The parking stand of an exoskeleton is a steel tube on a floor plate. Design the foot that joins them; one per stand, 100 a year.

From the plate's top face as datum: the tube is 45 mm outside and 40 mm inside, stands upright, and its lower end is 4 mm up. The floor plate is 6 mm thick with six M6 threads on a 76 mm circle; nothing may stick out below it. The tube stays in the foot for good, but foot and plate come apart for transport.

The suit weighs about 280 N and hangs ahead of the tube. Together with somebody pushing at shoulder height, it bends the tube's lower end with up to 120 N·m, from any side.

A round foot for a round tube is quickest to turn, and S235 welds well to the tube.

The tube drops 30 mm deep into a 45.3 mm bore and rests on a ledge 4 mm thick. That depth holds it upright while the collar's top edge is welded. The collar is 56 mm across, a wall of about 5 mm.

The flange is 96 mm across and 10 mm thick. M6 × 16 screws pass through it and end flush with the underside of the 6 mm plate. Their heads clear the collar by 5 mm, so a key gets in.

Tilting over the flange's edge with 120 N·m, the most loaded screw pulls about 0.6 kN, little for an M6. The tube itself sees 120,000 / 3,360 = 36 MPa.

The model, in build123d:

```python
"""Post flange."""

import functools
import math
from build123d import *

CLEAR = {3: 3.4, 4: 4.5, 5: 5.5, 6: 6.6, 8: 9}
LEAD = 0.5


def ring(d, count, z, start=0.0, x=0.0):
    return [(x + d / 2 * math.cos(a), d / 2 * math.sin(a), z) for a in (math.radians(start + k * 360 / count) for k in range(count))]


POST_D = 45
FLANGE_D = 96
FLANGE_T = 10
FLANGE_H = 34
FLANGE_HOLES = functools.partial(ring, 76, 6, start=30)  # M6
Z = (0, 0, 1)
HIGH = (Align.CENTER, Align.CENTER, Align.MAX)
ADD = Mode.ADD
CUT = Mode.SUBTRACT


def outline(*points):
    """A polygon; a third number rounds that corner."""
    area = sum(a[0] * b[1] - b[0] * a[1] for a, b in zip(points, points[1:] + points[:1]))
    with BuildSketch() as sketch:
        Polygon(*[p[:2] for p in (points if area > 0 else points[::-1])], align=None)
        for x, y, radius in (p for p in points if len(p) > 2):
            fillet(sketch.vertices().sort_by_distance((x, y, 0))[0], radius)
    return sketch.sketch


def spin(*profile, mode=ADD):
    """Revolves (radius, z) points about z; a third number chamfers that corner."""
    points = []
    for before, p, after in zip(profile[-1:] + profile[:-1], profile, profile[1:] + profile[:1]):
        corner = Vector(*p[:2])
        points += [tuple(corner + (Vector(*q[:2]) - corner).normalized() * p[2])[:2] for q in (before, after)] if len(p) > 2 else [p]
    revolve(Plane.XZ * outline(*points), Axis.Z, mode=mode)


def facing(points, way):
    return Locations(*[Plane(p, z_dir=way) for p in points])


def drill(points, way, d, depth, mode=CUT):
    """Holes that open toward way."""
    with facing(points, way):
        Cylinder(d / 2, depth, align=HIGH, mode=mode)


bore = POST_D / 2 + 0.15
with BuildPart() as flange:
    spin((19, 0), (FLANGE_D / 2, 0), (FLANGE_D / 2, FLANGE_T, 1), (28, FLANGE_T), (28, FLANGE_H, 1), (bore, FLANGE_H, LEAD), (bore, 4), (19, 4))
    drill(FLANGE_HOLES(FLANGE_T), Z, CLEAR[6], FLANGE_T)

result = flange.part
```
